The base of a pipe vise stands on a bench under three M10 bolts, in rain and cutting oil, and takes 10 kN between its jaws; 5,000 are needed a year. From bench and centreline, two lower jaw plates (10 mm thick, 66 mm wide, 11.8 mm apart) stand at height 19 with M8 bolts at 22 mm either side and height 30, and a 10 mm upper jaw comes down between them until its 45 degree shoulders, starting 17.5 mm out, must stop at height 34. An arch with forked feet, slots 10 mm wide and 11.8 mm deep from the pin, hinges on a 10 mm pin 51 mm out at height 74.5 and pulls up with 6.7 kN and sideways with 3.3, its free foot (end radius 16.3 mm) rests opposite, and a hook pulls up with 5.6 kN 65 to 72 mm out at height 43.5.

This shape, with uprights, ledges and a foot in one piece, suits a sand casting in ductile iron, painted, and milled where parts fit. Each upright ends in a tongue milled to 9.7 mm, which leaves 0.3 mm in the fork, and rounded to 11 mm radius. At its root, up to 19 mm below the pin, 6.7 kN upward and 3.3 kN sideways give about 110 MPa. Saddles beside the tongues take the free foot, and a 2 mm chamfer leads its fork on.

The ledges' undersides rise 5 degrees outward, nearly square to the hook's pull. An 11.8 mm cross wall spaces the lower jaws, which stand on milled seats so that their bolts carry no clamp force. A trough with 45 degree sides in that wall stops the upper jaw. Notches 13.5 mm wide in the front lip keep the M8 nuts from turning. Both sides are alike, so the arch can hinge on either.

The part in FreeCAD (millimetres):

```python
"""Base."""

import math
import FreeCAD as App
import Part
from FreeCAD import Vector

DRAFT, BLADE_DRAFT, STOCK = 2, 1.2, 1.5
HINGE_X = 51
HINGE_Z = 74.5
PIVOT_HOLE = 10.2
FORK_W, TONGUE_T, TONGUE_R, TONGUE_LEAD = 10, 9.7, 11, 2
TONGUE_TOP = HINGE_Z + TONGUE_R
CUTTER_R = 40  # of the side cutter that leaves the saddles and the floors of the forks
JAW_T = 10
CLOSE_HOLE = 8.4
JAW_PLAY = 0.9
LOWER_W = 66
LOWER_BOLT_X = 22
LOWER_BOLT_Z = 30
LOWER_SEAT = 19
UPPER_V = 50
UPPER_TEETH = (6, 3, 1.5)
UPPER_MOUTH = 35
UPPER_LAND = (UPPER_TEETH[0] - 1) * UPPER_TEETH[2]
CATCH_X = 65
CATCH_Z = 43.5
CATCH_SLOPE = 5
LEDGE_CORNER = 4
JAW_DOWN = 8.5
BENCH_HOLES, BENCH_HOLE = [(-47.5, -27.5), (0, -55), (47.5, -27.5)], 11
PAD_R, PAD_H, PLATE_H = 14.5, 13.5, 11
PLATE = [(53, 5, 3), (53, -33, 8), (8, -64, 8)]
UPRIGHT_T, UPRIGHT_GAP, SHOULDER, SADDLE_X = 31, 71, 55.5, 40
UPRIGHT = [(56, -STOCK, 0), (61, 41.5, 3), (73.5, 42.5, 2.5), (63, 66.5, 3), (50, 58, 20)]  # the open arch lies on its crest
TONGUE = [(TONGUE_R + 0.4, 48, 0), (TONGUE_R - 0.4, TONGUE_TOP + STOCK, 7)]  # half of it, from its own middle
DOME_R, DOME_Y, DOME_TOP = 35, -12, 24
LIP_W, LIP_FRONT, LIP_BACK, LIP_TOP = 82, -25, -20, 33.5
NOTCH_W, NOTCH_FLOOR, NOTCH_R = 13.5, 21.5, 5  # keeps an M8 nut from turning
WALL_T, WALL_W, WALL_TOP, RIB_T, SEAT_W, SEAT_R = JAW_T + 2 * JAW_PLAY, 55, 46, 9.5, 12.5, 6
WALL = [(15, 34, 3), (27, WALL_TOP, 0), (WALL_W / 2, LOWER_SEAT, 0)]
RIB = [(25, LOWER_SEAT, 0), (40, LOWER_SEAT, 0), (39, WALL_TOP, 0), (28, WALL_TOP, 0), (25, 43, 0)]
TEETH_DOWN = UPPER_V - UPPER_LAND - JAW_DOWN
TROUGH = [(UPPER_MOUTH / 2 + rise, TEETH_DOWN + rise, r) for rise, r in ((-1.5, 5), (14, 0))]  # stops the empty jaw clear of its teeth


def flipped(corners):
    return [(-x, *rest) for x, *rest in reversed(corners)]


def both_sides(corners):
    return corners + flipped(corners)


def outline(corners, plane, inset=0):
    """A closed wire on a plane through corners (x, y, radius), or inside them by an inset."""
    turns = []
    for i, (x, y, radius) in enumerate(corners):
        corner = Vector(x, y, 0)
        back = (Vector(*corners[i - 1][:2]) - corner).normalize()
        ahead = (Vector(*corners[(i + 1) % len(corners)][:2]) - corner).normalize()
        half = back.getAngle(ahead) / 2
        inward = (back + ahead).normalize()
        corner = corner + inward * (inset / math.sin(half))
        radius = radius - inset
        start = corner + back * (radius / math.tan(half))
        middle = corner + inward * (radius / math.sin(half) - radius)
        end = corner + ahead * (radius / math.tan(half))
        turns.append([plane.multVec(point) for point in (start, middle, end)])
    edges = []
    for i, (start, middle, end) in enumerate(turns):
        edges.append(Part.LineSegment(turns[i - 1][2], start).toShape())
        if corners[i][2]:
            edges.append(Part.Arc(start, middle, end).toShape())
    return Part.Wire(edges)


def level(z):
    return App.Placement(Vector(0, 0, z), App.Rotation())


def across(corners, y, length):
    """A prism with an outline in x and z that runs from y towards the front."""
    plane = App.Placement(Vector(0, y, 0), App.Rotation(Vector(1, 0, 0), 90))
    return Part.Face(outline(corners, plane)).extrude(Vector(0, -length, 0))


def drafted(z, corners, height, edge):
    """A cast form that rises (or sinks) from an outline at a height z, with draft and a rounded far edge."""
    inset = abs(height) * math.tan(math.radians(DRAFT))
    form = Part.makeLoft([outline(corners, level(z)), outline(corners, level(z + height), inset)], True, True)
    return form.makeFillet(edge, [e for e in form.Edges if abs(e.CenterOfMass.z - z - height) < 1e-4])


def blade(corners, thickness, edge=0, angle=BLADE_DRAFT):
    """A cast wall across the base, thickest at its foot."""
    foot = min(z for _, z, _ in corners)
    slope = math.tan(math.radians(angle))
    low, high = thickness / 2 + 10 * slope, thickness / 2 - 100 * slope
    section = [(-low, foot - 10), (low, foot - 10), (high, foot + 100), (-high, foot + 100), (-low, foot - 10)]
    wedge = Part.Face(Part.makePolygon([Vector(-100, y, z) for y, z in section])).extrude(Vector(200, 0, 0))
    form = across(corners, thickness, 2 * thickness).common(wedge)
    if edge:
        rims = [e for e in form.Edges if abs(e.CenterOfMass.y) > 1 and e.CenterOfMass.z > foot + 1]
        form = form.makeFillet(edge, rims)
    return form


def joints(body, form):
    """Runs a form into a body and finds the edges where their faces meet."""
    old = Part.Compound([e for e in body.Edges + form.Edges if not e.Degenerated])
    joined = body.fuse(form).removeSplitter()
    edges = []
    for e in joined.Edges:
        if e.Degenerated:
            continue
        point = e.valueAt(e.FirstParameter + 0.4 * (e.LastParameter - e.FirstParameter))
        if Part.Vertex(point).distToShape(old)[0] > 1e-4:
            edges.append(e)
    return joined, edges


def blended(body, forms, radius):
    """Cast forms run into a body with a fillet; the flat underside of the base stays sharp."""
    for form in forms:
        joined, edges = joints(body, form)
        body = joined.makeFillet(radius, [e for e in edges if e.CenterOfMass.z > 0])
    return body


def cross_holes(places, diameter):
    return Part.Compound([
        Part.makeCylinder(diameter / 2, 2 * UPRIGHT_T, Vector(x, UPRIGHT_T, z), Vector(0, -1, 0))
        for x, z in places
    ])


def base_casting():
    plate = drafted(-STOCK, both_sides(PLATE), PLATE_H + STOCK, 2.5)
    uprights = blade(both_sides(UPRIGHT), UPRIGHT_T, 1.5, DRAFT)
    lip = drafted(PLATE_H / 2, both_sides([(LIP_W / 2, -4, 5), (LIP_W / 2, LIP_FRONT, 10)]), LIP_TOP - PLATE_H / 2, 3.5)
    pad_section = outline(
        [(0, -STOCK, 0), (PAD_R, -STOCK, 0), (PAD_R - 0.5, PAD_H, 2), (0, PAD_H, 0)],
        App.Placement(Vector(0, 0, 0), App.Rotation(Vector(1, 1, 1), 120)),
    )
    pad = Part.Face(pad_section).revolve(Vector(0, 0, 0), Vector(0, 0, 1), 360)

    dome_h = DOME_TOP - PLATE_H + 1
    ball_r = (DOME_R**2 + dome_h**2) / (2 * dome_h)
    half = math.asin(DOME_R / ball_r) / 2
    crest = Vector(0, DOME_Y, DOME_TOP)
    middle = Vector(ball_r * math.sin(half), DOME_Y, DOME_TOP - ball_r + ball_r * math.cos(half))
    rim = Vector(DOME_R, DOME_Y, PLATE_H - 1)
    centre = Vector(0, DOME_Y, PLATE_H - 1)
    dome_section = Part.Wire([
        Part.Arc(crest, middle, rim).toShape(),
        Part.LineSegment(rim, centre).toShape(),
        Part.LineSegment(centre, crest).toShape(),
    ])
    dome = Part.Face(dome_section).revolve(centre, Vector(0, 0, -1), 180)
    domed, edges = joints(plate, dome)
    domed = domed.makeFillet(12, [e for e in edges if isinstance(e.Curve, Part.Circle)])

    pads = [pad.translated(Vector(x, y, 0)) for x, y in BENCH_HOLES]
    base = blended(blended(plate, pads, 5), [uprights], 2)
    base = base.fuse(blended(domed, [lip], 4)).removeSplitter()
    base = base.fuse(blended(uprights, [lip], 2)).removeSplitter()
    # Throat between the uprights
    throat = both_sides([(UPRIGHT_GAP / 2, LIP_BACK, 4), (UPRIGHT_GAP / 2, UPRIGHT_T, 4)])
    base = base.cut(drafted(SHOULDER + 5, throat, LOWER_SEAT + STOCK - SHOULDER - 5, 2)).removeSplitter()
    # Cross wall for the lower jaws, ribs that tie it to the uprights, and tongues
    base, edges = joints(base, blade(both_sides(WALL), WALL_T + 3 * STOCK))
    base = base.makeFillet(2, [e for e in edges if abs(e.tangentAt(e.FirstParameter).x) > 0.9999])
    for rib, x in ((RIB, HINGE_X), (flipped(RIB), -HINGE_X)):
        base, edges = joints(base, blade(rib, RIB_T))
        base = base.makeFillet(
            2, [e for e in edges if e.Length > LOWER_SEAT and abs(e.CenterOfMass.x) > LOWER_W / 2]
        )
        tongue = blade(both_sides(TONGUE), TONGUE_T + 3 * STOCK).translated(Vector(x, 0, 0))
        base = base.fuse(tongue).removeSplitter()
    return base


def make_base():
    hinges = [(-HINGE_X, HINGE_Z), (HINGE_X, HINGE_Z)]
    base = base_casting().cut(Part.makeBox(300, 300, 10, Vector(-150, -150, -10)))
    for x, y in BENCH_HOLES:
        base = base.cut(Part.makeCylinder(BENCH_HOLE / 2, PAD_H + 1, Vector(x, y, 0)))
    # Seats of the lower jaws
    seat_x = WALL_W / 2 + SEAT_R
    for y in (-WALL_T / 2 - SEAT_W, WALL_T / 2):
        seat = outline(both_sides([(seat_x, y, SEAT_R), (seat_x, y + SEAT_W, SEAT_R)]), level(LOWER_SEAT))
        base = base.cut(Part.Face(seat).extrude(Vector(0, 0, SHOULDER)))
    # Trough for the upper jaw
    base = base.cut(across(both_sides(TROUGH), WALL_T, 2 * WALL_T))
    # Notches in the lip for the nuts
    notch = across(
        both_sides([(NOTCH_W / 2, NOTCH_FLOOR, NOTCH_R), (NOTCH_W / 2, NOTCH_FLOOR + LIP_TOP, NOTCH_R)]),
        -WALL_T / 2 - SEAT_R,
        -LIP_FRONT,
    )
    for x in (-LOWER_BOLT_X, LOWER_BOLT_X):
        base = base.cut(notch.translated(Vector(x, 0, 0)))
    # Round tops of the tongues, and chamfers that lead the free fork onto them
    for x, z in hinges:
        block = Part.makeBox(3 * TONGUE_R, 2 * TONGUE_T, 2 * TONGUE_R, Vector(x - 1.5 * TONGUE_R, -TONGUE_T, z))
        round_top = Part.makeCylinder(TONGUE_R, 4 * TONGUE_T, Vector(x, 2 * TONGUE_T, z), Vector(0, -1, 0))
        base = base.cut(block.cut(round_top))
    lead = TONGUE_LEAD + STOCK
    for side in (-1, 1):
        y = side * (TONGUE_T / 2 + STOCK)
        diamond = Part.makePolygon([
            Vector(-LIP_W, y + dy, TONGUE_TOP + dz)
            for dy, dz in ((lead, 0), (0, lead), (-lead, 0), (0, -lead), (lead, 0))
        ])
        base = base.cut(Part.Face(diamond).extrude(Vector(2 * LIP_W, 0, 0)))
    # Cheeks of the tongues, and the saddles beside them
    saddle = both_sides([
        (SADDLE_X + CUTTER_R, SHOULDER, CUTTER_R),
        (SADDLE_X + CUTTER_R, SHOULDER + 2 * CUTTER_R, 0),
    ])
    for y in (-TONGUE_T / 2, TONGUE_T / 2 + FORK_W):
        base = base.cut(across(saddle, y, FORK_W))
    # Undersides of the ledges
    top, bottom = Vector(0, 0, 0), Vector(0, 0, -2 * LEDGE_CORNER)
    reach = Vector(20 + LEDGE_CORNER, 0, 0)
    ledge_section = Part.Wire([
        Part.Arc(top, Vector(-LEDGE_CORNER, 0, -LEDGE_CORNER), bottom).toShape(),
        Part.LineSegment(bottom, bottom + reach).toShape(),
        Part.LineSegment(bottom + reach, top + reach).toShape(),
        Part.LineSegment(top + reach, top).toShape(),
    ])
    ledge = Part.Face(ledge_section).extrude(Vector(0, -2 * UPRIGHT_T, 0))
    ledge.Placement = App.Placement(
        Vector(CATCH_X, UPRIGHT_T, CATCH_Z), App.Rotation(Vector(0, -1, 0), CATCH_SLOPE)
    )
    base = base.cut(ledge).cut(ledge.rotated(Vector(0, 0, 0), Vector(0, 0, 1), 180))
    base = base.cut(cross_holes(hinges, PIVOT_HOLE))
    base = base.cut(cross_holes([(-LOWER_BOLT_X, LOWER_BOLT_Z), (LOWER_BOLT_X, LOWER_BOLT_Z)], CLOSE_HOLE))
    return base.removeSplitter()


result = make_base()
Part.show(result)
```
